Three screws finish the columns of a test-tube rack, 1,500 a year. Normally each closes the top of a post, tapped M8, 24 deep. When the user sets the rack to its greatest height the posts move below, and the screw itself must then clamp the upper plate, 8 or 10 mm thick with 8.2 mm holes, onto a spacer tapped M8, 18 deep.

Users do this at the bench, with fingers or with a flat bar up to 3 mm thick. The nearest tube is 16 mm across and its axis is 16.9 mm from the screw's; the tube has 0.25 mm of play and must still slide past. The tank's lid hangs 32.8 mm above the face that the screw closes on. The rack stands in solvent vapour and weighs under 1 kg when full.

The screw has two seats, and one stud must suit both. At 22 mm it passes a 10 mm plate and still holds 12 mm in the spacer, and it goes wholly into the post's 24 mm thread. A relief 2.5 mm wide lets the head sit down flat.

For fingers the head should be as wide as the neighbouring tube allows: 16.9 - 8 - 0.25 leaves a radius of 8.6 mm. I take 16 mm across and 9 high. A slot 4 mm wide and 4 deep runs across the top for the flat bar.

The piece is turned from PP rod, which bears the vapour, and the slot is milled afterwards. A 0.5 mm chamfer breaks the head's outer edge.

The model, in build123d:

```python
"""Cap screw, drawn head down: z = 0 is the face that closes on the post or plate, and the stud points up."""

from build123d import *

M8 = (8, 1.25)
RELIEF_W = 2.5
EDGE = 0.5
CAP_D, CAP_H, SLOT_W, SLOT_DEPTH = 16, 9, 4, 4
RACK_STUD = 22
UP = (Align.CENTER, Align.CENTER, Align.MIN)
DOWN = (Align.CENTER, Align.CENTER, Align.MAX)


def revolved(outline):
    """A round feature about z, from an outline of (diameter, z) points."""
    with BuildPart() as feature:
        with BuildSketch(Plane.XZ):
            Polygon((0, outline[0][1]), *[(d / 2, z) for d, z in outline], (0, outline[-1][1]), align=None)
        revolve(axis=Axis.Z)
    return feature.part


def root(size):
    """The diameter of a thread's relief and of its chamfered start."""
    return round(size[0] - 1.4 * size[1], 1)


def stud(size, end, shoulder=0):
    """Outline of a turned thread that stands on a shoulder, with relief and chamfer."""
    d, under, start = size[0], root(size), shoulder + RELIEF_W
    return [(under, shoulder), (under, start), (d, start), (d, end - (d - under) / 2), (under, end)]


with BuildPart() as cap:
    Cylinder(CAP_D / 2, CAP_H, align=DOWN)
    chamfer(cap.edges().sort_by(Axis.Z)[0], EDGE)
    with Locations((0, 0, -CAP_H)):
        Box(SLOT_W, CAP_D, SLOT_DEPTH, align=UP, mode=Mode.SUBTRACT)
    add(revolved(stud(M8, RACK_STUD)))

result = cap.part
```
